A robot arm pitches on two of these stub axles, one on each side of its carrier block. Measured outward from the carrier's side face, three ball bearings of 25 mm bore sit at 20 to 27, 32 to 39 and 44 to 51 mm; the inner two carry a rope pulley and the outer one turns in the frame. The carrier offers a 20 mm bore, free for 15 mm of depth, and four M5 threads at 33 x 20 mm, the 33 lying level, and a stop swings past 15.7 mm above the axis, close outside that face. Allow 3 kN midway between the pulley's bearings and 1.2 kN on the outer one; the yearly need is 120.

Bearings, pulley and frame all depend on one straight axle, so the piece is turned with its journal and spigot on one axis. Stainless 303 cuts freely and does not rust in a clinic.

The spigot enters the carrier by 14 mm and centres the axle. A 5 mm flange takes the four screws. It is 50 mm across, with flats 15 mm from the axis, so the stop clears it by 0.7 mm; flats on both sides let it go on either way up.

Outside the flange a 28.5 mm neck ends in the shoulder for the first bearing, and the 25 mm journal runs 1 mm past the last. At the neck's root the loads add up to 3,000 x 24.5 + 1,200 x 42.5 = 125 N m at most. Over 2,200 mm³ that is 57 MPa, well under the steel's yield. A 12 mm bore runs right through.

The part in CadQuery (millimetres):

```python
"""Trunnion. z runs outward along the axle from the carrier's middle, so the carrier's side face lies on z = 36; x lies level."""

import cadquery as cq

CLEARANCE = {2.5: 2.9, 3: 3.4, 4: 4.5, 5: 5.5, 6: 6.6, 8: 9, 10: 11}
BEARING = {698: (8, 19, 6), 6901: (12, 24, 6), 6902: (15, 28, 7), 6804: (20, 32, 7), 6805: (25, 37, 7), 6806: (30, 42, 7)}
LEAD_IN = 0.5
CARRIER = (60, 72)
TRUNNION_SEAT, TRUNNION_FLANGE, TRUNNION_FLANGE_T, TRUNNION_BOLTS, SPACER_L = 20, 50, 5, (33, 20), 5
SHELF = 15
TRUNNION_BEARINGS = [56 + k * (SPACER_L + BEARING[6805][2]) for k in range(3)]

FLANGE_FACE, TRUNNION_END = CARRIER[1] / 2 + TRUNNION_FLANGE_T, TRUNNION_BEARINGS[2] + BEARING[6805][2] + 1
SEAT_R, FLANGE_R, BEARING_R = TRUNNION_SEAT / 2 - 0.015, TRUNNION_FLANGE / 2, BEARING[6805][0] / 2

# corners (radius, z)
TRUNNION = [
    (6, 22),
    (SEAT_R - LEAD_IN, 22),
    (SEAT_R, 22 + LEAD_IN),
    (SEAT_R, CARRIER[1] / 2),
    (FLANGE_R, CARRIER[1] / 2),
    (FLANGE_R, FLANGE_FACE - LEAD_IN),
    (FLANGE_R - LEAD_IN, FLANGE_FACE),
    (14.25, FLANGE_FACE),
    (14.25, TRUNNION_BEARINGS[0]),
    (BEARING_R, TRUNNION_BEARINGS[0]),
    (BEARING_R, TRUNNION_END - LEAD_IN),
    (BEARING_R - LEAD_IN, TRUNNION_END),
    (6, TRUNNION_END),
]

trunnion = cq.Workplane("XZ").polyline(TRUNNION).close().revolve(360, (0, 0), (0, 1))

for side in (-1, 1):
    flat = cq.Workplane("XY", origin=(0, side * (SHELF + TRUNNION_FLANGE) / 2, CARRIER[1] / 2)).box(
        2 * TRUNNION_FLANGE, TRUNNION_FLANGE - SHELF, TRUNNION_FLANGE_T, centered=(True, True, False)
    )
    trunnion = trunnion.cut(flat)  # the stop dog passes over the flat

screws = (
    cq.Workplane("XY", origin=(0, 0, CARRIER[1] / 2))
    .rarray(*TRUNNION_BOLTS, 2, 2)
    .circle(CLEARANCE[5] / 2)
    .extrude(TRUNNION_FLANGE_T)
)

result = trunnion.cut(screws)
```
